Twenty a year, please, of the piece that joins a wheelchair caster's two fork legs to its swivel stem.

Datum is the stem's axis at the top of the fork. The legs are 4 mm stainless plate, 38 mm wide, centred on the axis, with their inner faces 42 mm apart. They stay fixed to this piece for good. The stem is a 12 mm bolt that comes up from below; its head is 20 mm across and 5 mm high. A 16 mm collar sits on top.

The caster's axle is 60 mm behind the axis and 94 mm down, and its tyre has a radius of 76 mm. At worst the whole chair stands on one caster, with 1,400 N at that trail. Floors are mopped, and the chair sometimes goes out in the rain.

The 60 mm trail turns 1,400 N into 84 N m, so each half of the crown is twisted by 42 N m between its leg and the stem. In a section of 38 x 8 mm that is 42,000 / (0.29 × 38 × 8²) = about 60 MPa in shear, which 304 stainless bears.

The crown is therefore a flat 8 mm plate, 42 x 38 mm, cut by laser. It fills the space between the legs and matches their width, so the welds run along full edges. Stainless steel suits the legs and needs no paint on wet floors.

The stem's hole is 12.3 mm, a close clearance, since the bolt's head and the collar clamp the plate. Below the crown, the head still clears the tyre by 19 mm.

The part in build123d (millimetres):

```python
"""Fork crown. z points up; the origin lies on the stem's axis at the plate's underside, 8 mm below the brief's datum."""

import math
from build123d import *

def sin(a):
    return math.sin(math.radians(a))


def cos(a):
    return math.cos(math.radians(a))


Z = Vector(0, 0, 1)
PITCH = {2: 0.4, 3: 0.5, 4: 0.7, 5: 0.8, 6: 1, 8: 1.25, 10: 1.5, 12: 1.75}
FORK_GAP = 42
FORK_W = 38
CROWN_T = 8
CROWN_HOLE = 12.3


def drill(holes):
    cutters = []
    for h in holes:
        r, depth = h["d"] / 2, h["depth"]
        side = [(h["countersink"] / 2, 0), (r, h["countersink"] / 2 - r)] if "countersink" in h else [(r, 0)]
        if "tap_depth" in h:
            side += [(r, h["tap_depth"]), (r - h.get("pitch", PITCH[h["tap"]]) / 2, h["tap_depth"])]
        side += [(side[-1][0], depth), (0, depth + (r * cos(59) / sin(59) if h.get("point") else 0)), (0, 0)]
        cutters.append(Plane(h["at"], z_dir=h["along"]) * Solid.revolve(Face(Wire.make_polygon([(u, 0, z) for u, z in side])), 360, Axis.Z))
    if cutters:
        add(cutters, mode=Mode.SUBTRACT)


def fork_crown_outline():
    with BuildSketch() as outline:
        Rectangle(FORK_GAP, FORK_W)
        Circle(CROWN_HOLE / 2, mode=Mode.SUBTRACT)
    return outline.sketch


outline = fork_crown_outline()
thickness = CROWN_T
holes = ()

with BuildPart() as piece:
    extrude(outline, amount=thickness, dir=Z)
    drill(holes)

result = piece.part
```
